- Guides the chisel in the nose of an air hammer, and gets replaced when worn.
- Chisel: round shank 25 x 75 mm, with a 41 mm collar that the user's push holds against the nose face. It slides at every blow, about 26 times a second, and is levered sideways in the work.
- Seat in the cylinder, from the nose face: 35.00 mm bore, 58 mm deep, hardened. It ends on a ledge of 31 mm bore, 3 mm long, with an open 40 mm recess behind.
- It must stay put without a fastener, and come out with a claw puller working from that recess.
- Concrete dust in front, oil mist behind.
- 3,000 a year, plus spares.

Sliding, dust and side load call for a hard bore over a tough core: 16MnCr5, turned from bar, case-hardened, ground inside and outside.

It uses the whole 58 mm of the seat, which guides the shank over 2.2 diameters and keeps the edge pressure down when the user levers. The outside is 35.04 mm, so 0.04 mm of interference holds it. Pressing in squeezes the bore, so I grind that to 25.05 mm and let it close to about 25.03 mm.

A 1 mm chamfer on the outer rear edge leads it into the seat. Inside that chamfer, a band 1 mm wide lands on the ledge. The inner rear edge stays square: between the 25 mm bore and the ledge's 31 mm, 3 mm of face is left for the puller's claws. At the front, a 2 mm chamfer leads the shank in.

CAD program (CadQuery, mm):

```python
"""Chisel bushing."""

import cadquery as cq

SHANK_D = 25
BUSHING_D = 35.04
BUSHING_L = 58
BUSHING_MOUTH = 2
BUSHING_LEAD_IN = 1
BUSHING_BORE = SHANK_D + 0.05  # closes to 25 H8 when pressed in

bushing = (
    cq.Workplane("XY")
    .circle(BUSHING_D / 2)
    .circle(BUSHING_BORE / 2)
    .extrude(BUSHING_L)
    .faces("<Z")
    .edges(cq.selectors.RadiusNthSelector(0))
    .chamfer(BUSHING_MOUTH)
    .faces(">Z")
    .edges(cq.selectors.RadiusNthSelector(-1))
    .chamfer(BUSHING_LEAD_IN)
)

result = bushing
```
